Two batteries sit side by side on a shelf at the back of a mower, and this door keeps them in. Measured from the shelf's top and the machine's centreline, they are 302 mm wide and 98 mm high, and weigh 7.8 kg together. Their rear faces are 7 mm ahead of the plane that the door closes.

Below the shelf a lip in that plane goes down to −26 mm and has two M6 threads, 140 mm either side of the centre at −15 mm. A frame tube crosses 115 mm above the shelf. A foam strip on the door, centred 33 mm above the shelf, presses on the batteries; reckon with jolts of 3 g. The workshop opens it a few times a year. It gets rain and mud, and we build 400 a year.

With the threads in one plane and the foam filling the gap, the door can be a flat plate. I cut it by laser from 2 mm S235 and powder coat it; there is nothing to fold.

It is 350 mm wide, 24 mm more than the batteries on each side. It starts level with the lip's lower edge and ends 113 mm above the shelf, 2 mm under the frame tube, which makes it 139 mm high.

Only the lower edge is screwed, so the plate works as a cantilever. In a 3 g jolt the batteries push with 230 N, 48 mm above the screws. That is 11 N m on a section of 324 × 2 mm between and beside the screw holes, about 51 MPa on average. But all of it goes through the screws. With only the two at 140 mm, and 70 mm of plate working at each, less the hole, 5.5 N m on 63 × 2 mm would make 131 MPa, and up to twice that, 262 MPa, at the hole. DC01 can yield from 140 MPa and S235 from 235 MPa, so a door of either could stay bent at the screws after such a jolt.

So the door has two more M6 screws, 47 mm either side of the centre at the same height. Each of these inner screws holds 93 mm of the 280 mm foam strip, a third of the load: 3.7 N m, which makes 87 MPa and at most 174 MPa at the hole. That is still too much for DC01, but S235 bears it. The lip takes the same bending, so I ask the shelf's designer for the two added threads, and for S235 there too. Four 6.6 mm holes take the screws, and the corners are rounded to 6 mm for the hands that lift it out.

The part in build123d (millimetres):

```python
"""Battery door. Covers the batteries under the frame tube, and presses them forward.
x = 0 is the machine's centreline and y = 0 the ground, so the shelf's top is at y = 159; z = 0 is the door's inner face."""

from build123d import *

SIDES = (-1, 1)
CLEAR = {3: 3.4, 4: 4.5, 6: 6.6, 8: 9, 10: 11}  # clearance holes, ISO 273 medium
THIN = 2
TUBE = 40
TUBE_Z = 294
BAY_Z = 157
BAY_LIP = 26
DOOR_X, DOOR_Z, DOOR_SCREW = 175, (BAY_Z + THIN - BAY_LIP, TUBE_Z - TUBE / 2 - 2), (140, 144)
INNER_SCREW_X = 47  # two more screws at the same height, so that a jolt doesn't bend the plate at the outer ones

with BuildPart() as door:
    with BuildSketch():
        with Locations((0, sum(DOOR_Z) / 2)):
            RectangleRounded(2 * DOOR_X, DOOR_Z[1] - DOOR_Z[0], 6)
        with Locations(*[(s * x, DOOR_SCREW[1]) for s in SIDES for x in (INNER_SCREW_X, DOOR_SCREW[0])]):
            Circle(CLEAR[6] / 2, mode=Mode.SUBTRACT)
    extrude(amount=THIN)

result = door.part
```
